This part joins a drone motor's spinning magnet ring to its 15 mm shaft and propeller hub, and must also draw cooling air up through the winding. With heights from the motor's mounting face, it rests on a bearing shim at 42 mm and carries a steel ring of 116.4 mm bore and 120 mm outside diameter that ends at 43 mm; 42 magnets, 7 mm wide, must be evenly spaced inside that ring with their ends at 37.5 mm, and coils reach 40 mm high at up to 54 mm radius, on a fixed steel core of 111 mm diameter that ends at 36.55 mm and that the cap must clear. A flat lid and a hub with a 20 mm recess and four M4 screws on a 35 mm circle go on top; loads are 342 N along the axis and 21 N m at 3,000 rpm, in spray, for 1,600 a year.

Ring, shaft and hub must share one axis, so the cap is turned from a 6061-T6 disc and then milled. Its 116.3 mm spigot centres the ring under a lip, and eight radial M2 holes let screws back up the bond.

The spigot's lower edge is a comb of 42 slots, each 7.4 mm wide and 1.5 mm deep. They set the magnets' pitch during bonding, so no separate jig is needed.

Eighteen radial vanes, 2 mm thick and 8 mm high, are both spokes and fan blades. Windows between them open over the coils out to 54 mm radius. Beyond that, channels 5.5 mm high carry the air out over the rim. The underside at 42 mm clears the coils by 2 mm.

A 19.96 mm pilot stands 5.5 mm above the vanes and centres both lid and hub.

CAD program (CadQuery, mm):

```python
"""Rotor cap."""

import math
import cadquery as cq

LEAD_IN = 0.4
BEARING_BORE = 15
RING_D = 120
RING_BORE = 116.4
RING_TOP = 43
RING_SCREWS, RING_SCREW_Z = 8, 39.5
POLES = 42
MAGNET_ARC = 7.2
COMB_BORE, COMB_H, COMB_SLOT = 112.6, 1.5, 7.4  # a comb on the cap's spigot sets the magnets' pitch
CAP_R, CAP_FOOT, CAP_BORE, CAP_UNDER, CAP_RIM_TOP, CAP_TOP, CAP_PLAY = 61.5, 37.5, 109.4, 42, 44.5, 50, 0.1
VANES, VANE_T, VANE_ANGLE, VANE_R = 18, 2, 5, 3.3
PILOT_D, PILOT_TOP, PILOT_PLAY = 20, 55.5, 0.04  # the cap's pilot centres lid and hub
HUB_PCD = 35


def polar(r, angle):
    return r * math.cos(math.radians(angle)), r * math.sin(math.radians(angle))


def level(z):
    return cq.Workplane("XY", origin=(0, 0, z))


HUB_SCREWS = [polar(HUB_PCD / 2, 45 + 90 * k) for k in range(4)]


def fan_channel(r_out, height):
    """An opening about +x between two radial webs."""
    half = 180 / VANES
    apex = VANE_T / 2 / math.sin(math.radians(half))
    x, y = polar(r_out, half - math.degrees(math.asin(VANE_T / 2 / r_out)))
    return (
        cq.Workplane("XY")
        .moveTo(apex, 0)
        .lineTo(x, -y)
        .threePointArc((r_out, 0), (x, y))
        .close()
        .extrude(height)
        .edges("|Z")
        .fillet(VANE_R)
    )


spigot, pilot, comb = (RING_BORE - CAP_PLAY) / 2, (PILOT_D - PILOT_PLAY) / 2, CAP_FOOT - COMB_H
cap = (
    cq.Workplane("XZ")
    .polyline([
        (BEARING_BORE / 2, CAP_UNDER), (CAP_BORE / 2, CAP_UNDER), (CAP_BORE / 2, CAP_FOOT), (COMB_BORE / 2, CAP_FOOT), (COMB_BORE / 2, comb),
        (spigot - 0.3, comb), (spigot, comb + 0.3), (spigot, RING_TOP),
        (CAP_R, RING_TOP), (CAP_R, CAP_TOP), (pilot, CAP_TOP), (pilot, PILOT_TOP - LEAD_IN), (pilot - LEAD_IN, PILOT_TOP),
        (BEARING_BORE / 2 + LEAD_IN, PILOT_TOP), (BEARING_BORE / 2, PILOT_TOP - LEAD_IN),
    ])
    .close()
    .revolve(360, (0, 0, 0), (0, 1, 0))
)

comb_slots = (
    level(CAP_FOOT)
    .polarArray(spigot, MAGNET_ARC / 2, 360, POLES)
    .rect(COMB_SLOT, COMB_SLOT)
    .extrude(-COMB_H)
)
cap = cap.cut(comb_slots)

for foot, r_out in ((CAP_RIM_TOP, CAP_R + 2 * VANE_R), (CAP_UNDER, CAP_BORE / 2 - 0.7)):  # fan channels, then the windows over the stator
    channel = fan_channel(r_out, CAP_TOP - foot).val()
    cap = cap.cut(
        level(foot)
        .polarArray(0, VANE_ANGLE + 180 / VANES, 360, VANES)
        .eachpoint(lambda loc: channel.moved(loc), True)
    )

cap = cap.copyWorkplane(level(CAP_TOP)).pushPoints(HUB_SCREWS).hole(4)

ring_screw = cq.Workplane("YZ", origin=(RING_D / 2, 0, RING_SCREW_Z)).circle(2 / 2).extrude(-6.5).val()
cap = cap.cut(
    cq.Workplane("XY")
    .polarArray(0, 0, 360, RING_SCREWS)
    .eachpoint(lambda loc: ring_screw.moved(loc), True)
)

result = cap
```
